The low-voltage electronics of a mobile robot should be wired on the bench and go into its body as one unit. Design their carrier. x runs across the robot from its middle, y forward from the carrier's rear edge.

- It rests on two ledges, with M5 threads at x ±176, y 25 and 135. The ledges are welded in and may stray.
- Upright plates stand at x ±194. Along y there is room from −50 to 230.
- Computer, 1.2 kg: M3 screws at x −112, y 10.5 and 164.5.
- Two amplifiers, 0.25 kg each: M3 at x −18 and 46, y 25.5 and 149.5.
- Relay board on M3 standoffs: x 84 and 162, y 10.5 and 164.5.
- Nothing may need a nut from below.
- Dry; 20 a year.

The load is light, some 2 kg over a span of 352 mm, so thread length sets the thickness and not strength. Every unit must screw in from above. In 3 mm sheet an M3 thread has six turns, which is enough for these boxes and saves loose nuts.

I take 5052-H32, because it bends to an inner radius of 4 mm without cracking, where 6061-T6 might not. The blank is laser-cut, both ends are folded up 38 mm, and the threads are drilled and tapped afterwards. Over the folds it is 382 mm wide, 3 mm clear of the plate on each side. It is 175 mm long, which leaves 10.5 mm from the outer screws to the edge.

The four fixing holes are 6.6 mm for M5 screws, a size wider than usual, since the welded ledges will not be exact. Their heads stay on flat metal, just inside the bends.

The model, in FreeCAD:

```python
"""Electronics tray."""

import math
import FreeCAD as App
import Part
from FreeCAD import Vector

BELLY_HALF = 200
PLATE_T = 6  # the upright plates on both sides
TRAY_X = (-130, 45)
TRAY_GAP = 3
TRAY_SCREW_Y = 176
SHELF_T = 3


def corners(x, y, z=0, about=(0, 0)):
    return [Vector(about[0] + i * x, about[1] + j * y, z) for i in (-1, 1) for j in (-1, 1)]


CLEARANCE = {2.5: 2.9, 3: 3.4, 4: 4.5, 5: 5.5, 6: 6.6, 8: 9}


def through(at, d):
    """A cutter through the floor of the tray, from 1 below it to 1 above it."""
    return Part.makeCylinder(d / 2, SHELF_T + 2, Vector(at.x, at.y, -1))


def clear(at, m):
    return through(at, CLEARANCE[m])


def tapped(at, m):
    return through(at, m)


TRAY_SCREW_X = (TRAY_X[0] + 40, TRAY_X[1] - 25)
TRAY_HALF, TRAY_L = BELLY_HALF - PLATE_T - TRAY_GAP, TRAY_X[1] - TRAY_X[0]
TRAY_H = 38
BEND_R = SHELF_T + 1  # inside the bends
BASE_COMPUTER, BASE_COMPUTER_AT = (110, 140, 50), (-112, TRAY_L / 2)
AMPLIFIER, AMPLIFIER_AT = (56, 110, 30), ((-18, TRAY_L / 2), (46, TRAY_L / 2))
RELAY_BOARD_AT = (123, TRAY_L / 2)
RELAY_SCREWS = (39, 77)


def ear_points(size, at, z=0):
    """The two screws of a box with ears at both ends."""
    return [Vector(at[0], at[1] + side * (size[1] / 2 + 7), z) for side in (-1, 1)]


def tray_profile():
    """The folded section, in the XZ plane."""
    outer_r = BEND_R + SHELF_T
    x, z = TRAY_HALF - outer_r, outer_r  # the centre of the right bend

    def bend(side, r):
        c = r * math.sqrt(0.5)
        return Part.Arc(Vector(side * (x + r), 0, z), Vector(side * (x + c), 0, z - c), Vector(side * x, 0, z - r)).toShape()

    def line(x0, z0, x1, z1):
        return Part.LineSegment(Vector(x0, 0, z0), Vector(x1, 0, z1)).toShape()

    inner = TRAY_HALF - SHELF_T
    edges = [
        line(-TRAY_HALF, TRAY_H, -TRAY_HALF, z),
        bend(-1, outer_r),
        line(-x, 0, x, 0),
        bend(1, outer_r),
        line(TRAY_HALF, z, TRAY_HALF, TRAY_H),
        line(TRAY_HALF, TRAY_H, inner, TRAY_H),
        line(inner, TRAY_H, inner, z),
        bend(1, BEND_R),
        line(x, SHELF_T, -x, SHELF_T),
        bend(-1, BEND_R),
        line(-inner, z, -inner, TRAY_H),
        line(-inner, TRAY_H, -TRAY_HALF, TRAY_H),
    ]
    return Part.Face(Part.Wire(edges))


def tray_holes():
    """Its own four screws have a size more of clearance, for the welded ledges."""
    own = [clear(Vector(side * TRAY_SCREW_Y, TRAY_X[1] - x, 0), 6) for side in (-1, 1) for x in TRAY_SCREW_X]
    boxes = [p for size, at in ((BASE_COMPUTER, BASE_COMPUTER_AT), *((AMPLIFIER, at) for at in AMPLIFIER_AT)) for p in ear_points(size, at)]
    return own + [tapped(p, 3) for p in boxes + corners(*RELAY_SCREWS, 0, RELAY_BOARD_AT)]


tray = tray_profile().extrude(Vector(0, TRAY_L, 0))

# the upper corners of both sides
tips = [e for e in tray.Edges if e.CenterOfMass.z > TRAY_H - 0.01 and e.Length < SHELF_T + 0.01]
tray = tray.makeFillet(4, tips)

result = tray.cut(tray_holes()).removeSplitter()
Part.show(result)
```
